Ten times a year we need the back wall of a controller case. It is the last wall to go in, between two side walls 423.6 mm apart inside, and fills the 172.6 mm between floor and lid. The side walls and your part each get about 0.07 mm of powder coat per face. Along floor and lid the side walls have flanges of their own, which reach 13.8 mm in from the walls' inner faces and end 4 mm short of the rear face.

From the middle, x to the right as seen from the front and y up, it carries:
- a mains inlet at (125, 14), cut-out 27.5 x 47.5, with M3 screws 40 apart across it
- two round sockets with 16 mm threads at (-30, 15) and (5, 15)
- two M4 x 12 earth studs, welded on inside at (180, 5) and (70, 5), with no mark outside: one takes the inlet's earth, the other the bonds to supply, lid, floor and front panel
- an M4 clinch nut, 5.4 mm shank, at (30, -28.5) for the cord's clip.

M3 screws come in through the sides at y = ±60, and through lid and floor at x = ±170. All sit 7.5 mm in from the rear face and need captive threads on your part (M3 clinch nuts, 4.2 mm shank). It must stay stiff when plugs are pushed home.

Every edge needs threads, and the wall must not flex under a plug. Both lead to a shallow tray: a web with four 15 mm flanges that carry the clinch nuts. It is laser-cut from 1.2 mm DC01 steel and folded with the short flanges first. The earth studs, which the model leaves out, are then welded on by capacitor discharge, and the wall is powder coated with the nut holes and the studs masked.

The width is 423.2 mm, 0.2 mm less than the opening on each side. Two coats take 0.14 of that, so 0.06 mm remains for sliding in, and the side screws close it.

The top and bottom flanges are 392 mm long and end well short of the side flanges, with relief slots 1.5 mm wide beside them so the corners don't tear. At that length they also stay 2 mm clear of the side walls' own flanges at each end. The socket holes are 16.2 mm. The eight flange holes are 4.2 mm for M3 nuts, two in each flange.

The model, in CadQuery:

```python
"""Rear panel."""

import math

import cadquery as cq

CLEAR = {3: 3.4, 4: 4.5, 5: 5.5, 6: 6.6}  # clearance holes
CLINCH = {3: (4.2, 6.3, 1.5), 4: (5.4, 7.9, 2)}  # shank, body, height
SHEET = 1.2
BEND_R = 1.2
BEND_ZONE = BEND_R + SHEET
RELIEF_W, RELIEF_D = 1.5, 4  # slots beside a flange, so that its corners don't tear
CASE_W = 426
CASE_H = 175
WALL_H = CASE_H - 2 * SHEET
REAR_PLAY = 0.2  # between the rear panel and each side: room for the powder coat on both
REAR_W = CASE_W - 2 * (SHEET + REAR_PLAY)  # the rear panel is a tray that goes in between the sides
FLANGE = 15
FLANGE_INSET = 4  # flanges end short of the corners
SCREW_EDGE = 7.5  # case screws from the edge
COVER_REAR_X = 170
REAR_FLANGE_W = 392
REAR_SCREW_Z = 60  # above and below the middle
INLET_AT = (125, 14)
SOCKETS_AT = [(-30, 15), (5, 15)]  # left and right, seen from the front
PANEL_HOLE = 16.2  # for the round sockets' 16 mm threads
INLET_CUT = (27.5, 47.5)
INLET_SCREW_X = 20
CLIP_EAR = 8
CORD_D, CLIP_AT = 7, (30, -40)  # the clip takes a pull on the cord
CLIP_SCREW = CORD_D / 2 + CLIP_EAR


def flange(at, inward, width, height):
    """A bend and its leg; at is the middle of its outer corner."""
    along = cq.Vector(*inward, 0)
    outer_mid = BEND_ZONE - BEND_ZONE * math.sqrt(0.5)
    inner_mid = BEND_ZONE - BEND_R * math.sqrt(0.5)
    return (
        cq.Workplane(cq.Plane(origin=(*at, 0), xDir=along, normal=along.cross(cq.Vector(0, 0, 1))))
        .moveTo(BEND_ZONE, 0)
        .threePointArc((outer_mid, outer_mid), (0, BEND_ZONE))
        .lineTo(0, height)
        .lineTo(SHEET, height)
        .lineTo(SHEET, BEND_ZONE)
        .threePointArc((inner_mid, inner_mid), (BEND_ZONE, SHEET))
        .close()
        .extrude(width / 2, both=True)
    )


REAR_FLANGES = [
    *[((s * REAR_W / 2, 0), (-s, 0), WALL_H - 2 * FLANGE_INSET, FLANGE, [(t * REAR_SCREW_Z, SCREW_EDGE, CLINCH[3][0]) for t in (-1, 1)]) for s in (-1, 1)],
    *[((0, s * WALL_H / 2), (0, -s), REAR_FLANGE_W, FLANGE, [(t * COVER_REAR_X, SCREW_EDGE, CLINCH[3][0]) for t in (-1, 1)]) for s in (-1, 1)]]


def rear_web():
    inlet = (
        cq.Workplane("XY", origin=(*INLET_AT, 0))
        .rect(*INLET_CUT)
        .extrude(SHEET)
        .edges("|Z")
        .fillet(1.5)
    )
    return (
        cq.Workplane("XY")
        .rect(REAR_W - 2 * BEND_ZONE, WALL_H)
        .extrude(SHEET)
        .edges("|Z")
        .fillet(1)
        .pushPoints([(0, -WALL_H / 2), (0, WALL_H / 2)])
        .rect(REAR_FLANGE_W, 2 * BEND_ZONE)
        .cutBlind(SHEET)
        .rarray(REAR_FLANGE_W + RELIEF_W, WALL_H, 2, 2)
        .rect(RELIEF_W, 2 * RELIEF_D)
        .cutBlind(SHEET)
        .cut(inlet)
        .pushPoints([(INLET_AT[0] + s * INLET_SCREW_X, INLET_AT[1]) for s in (-1, 1)])
        .circle(CLEAR[3] / 2)
        .cutBlind(SHEET)
        .pushPoints(SOCKETS_AT)
        .circle(PANEL_HOLE / 2)
        .cutBlind(SHEET)
        .pushPoints([(CLIP_AT[0], CLIP_AT[1] + CLIP_SCREW)])
        .circle(CLINCH[4][0] / 2)
        .cutBlind(SHEET)
    )


sheet = rear_web()
for at, inward, width, height, holes in REAR_FLANGES:
    sheet = sheet.union(flange(at, inward, width, height))
    for along, up, d in holes:
        origin = (at[0] + along * abs(inward[1]), at[1] + along * abs(inward[0]), up)
        hole = cq.Workplane(cq.Plane(origin=origin, normal=(*inward, 0))).circle(d / 2).extrude(SHEET)
        sheet = sheet.cut(hole)

result = sheet
```
